- Joins a pipette's ejector rod to the sleeve that pushes off the tip. The user removes the sleeve with this link by a sideways twist, without tools.
- Datum: the rod's lower end face, positive upward, on the rod's axis.
- Rod: head 3 mm across from 0 to 1.3, its end chamfered 0.3 mm; neck 1.8 mm across from 1.3 to 3.15.
- Guide: slot 4.9 x 6.3 mm in a wall from -2.5 to -0.5; the twist runs along the 4.9 side. The link moves down 6 mm. It must be clear of the slot there, as the sleeve is twisted off with the rod held down, and must find its way back.
- Sleeve: top at -3.7; bore 4.2 mm with flats 3.14 mm apart, down to -15.
- Adjusting wheel in the sleeve: thread 4 x 0.75, from -12.3 to -7.7, shifted up to 1.2 mm either way.
- Push: up to 25 N downward.
- Steam at 121 °C for 20 minutes; 10,000 a year.

The link must snap, carry a thread and survive steam, so it is moulded in PVDF.

Its block is 4.6 x 6 mm and 5 mm long, with 0.15 mm of play a side in the guide. Chamfers of 0.5 mm at the top lead it back in after a full stroke.

The push goes straight from the rod's end onto a solid anvil, not through the snap. On the rod's 2.4 mm flat, 25 N gives 25/4.5 = 5.5 MPa. Two jaws beside the anvil hold the neck for the return. Their throat is 1.3 mm wide, so each opens 0.25 mm as the 1.8 mm neck passes. Slots cut down beside the anvil make the jaws 0.8 mm thick and 3.55 mm long to the middle of the lip: a strain of 1.5 x 0.8 x 0.25/3.55² = 2.4%.

Below, a 4 mm threaded stud, 12.5 mm long, has two flats 3 mm apart. They keep it from turning in the sleeve while the wheel is adjusted.

The model, in FreeCAD:

```python
"""Ejector link. A threaded stud with two springy jaws that snap sideways onto the rod's neck; the anvil between them takes the push.
z = 0 is the underside of the block, 2.2 mm below the rod's end face; z points up, and x runs along the twist"""

import math

import FreeCAD as App
import Part
from FreeCAD import Vector

ROD_X = 131.5
ROD_HEAD = 1.3
ROD_NECK_D = 1.8
TRIM_THREAD = 4
LINK_X, LINK_L, LINK_SIZE, LINK_STUD = 129.3, 5, (4.6, 6), 12.5
LINK_LIP, LINK_FLATS = ROD_X - LINK_X + ROD_HEAD + 0.2, 3


def block(x0, x1, y0, y1, z0, z1):
    return Part.makeBox(abs(x1 - x0), abs(y1 - y0), abs(z1 - z0), Vector(min(x0, x1), min(y0, y1), min(z0, z1)))


floor, throat = ROD_X - LINK_X, ROD_NECK_D / 2 - 0.25

width, depth = LINK_SIZE
link = block(-width / 2, width / 2, -depth / 2, depth / 2, 0, LINK_L)
top_edges = [e for e in link.Edges if e.CenterOfMass.z > LINK_L - 0.01]
link = link.makeChamfer(0.5, top_edges)  # leads it back into the guide

# Stud: a round with two flats
r, y = TRIM_THREAD / 2, LINK_FLATS / 2
x = math.sqrt(r**2 - y**2)
outline = Part.Wire([
    Part.Arc(Vector(x, -y, 0), Vector(r, 0, 0), Vector(x, y, 0)).toShape(),
    Part.LineSegment(Vector(x, y, 0), Vector(-x, y, 0)).toShape(),
    Part.Arc(Vector(-x, y, 0), Vector(-r, 0, 0), Vector(-x, -y, 0)).toShape(),
    Part.LineSegment(Vector(-x, -y, 0), Vector(x, -y, 0)).toShape(),
])
stud = Part.Face(outline).extrude(Vector(0, 0, -LINK_STUD))
link = link.fuse(stud).removeSplitter()

link = link.cut(block(-3, 3, -2.2, 2.2, floor, LINK_LIP))
for side in (1, -1):
    link = link.cut(block(-3, 3, side * 1.6, side * 2.2, 0.8, LINK_LIP))

# Way in for the neck, flared at both ends, and its round seat
points = [
    (-2.4, -1.1), (-1, -throat), (1, -throat), (2.4, -1.1),
    (2.4, 1.1), (1, throat), (-1, throat), (-2.4, 1.1), (-2.4, -1.1),
]
entry = Part.Face(Part.makePolygon([Vector(px, py, floor) for px, py in points]))
link = link.cut(entry.extrude(Vector(0, 0, LINK_L)))
link = link.cut(Part.makeCylinder(ROD_NECK_D / 2 + 0.05, LINK_L, Vector(0, 0, floor)))

result = link.removeSplitter()
Part.show(result)
```
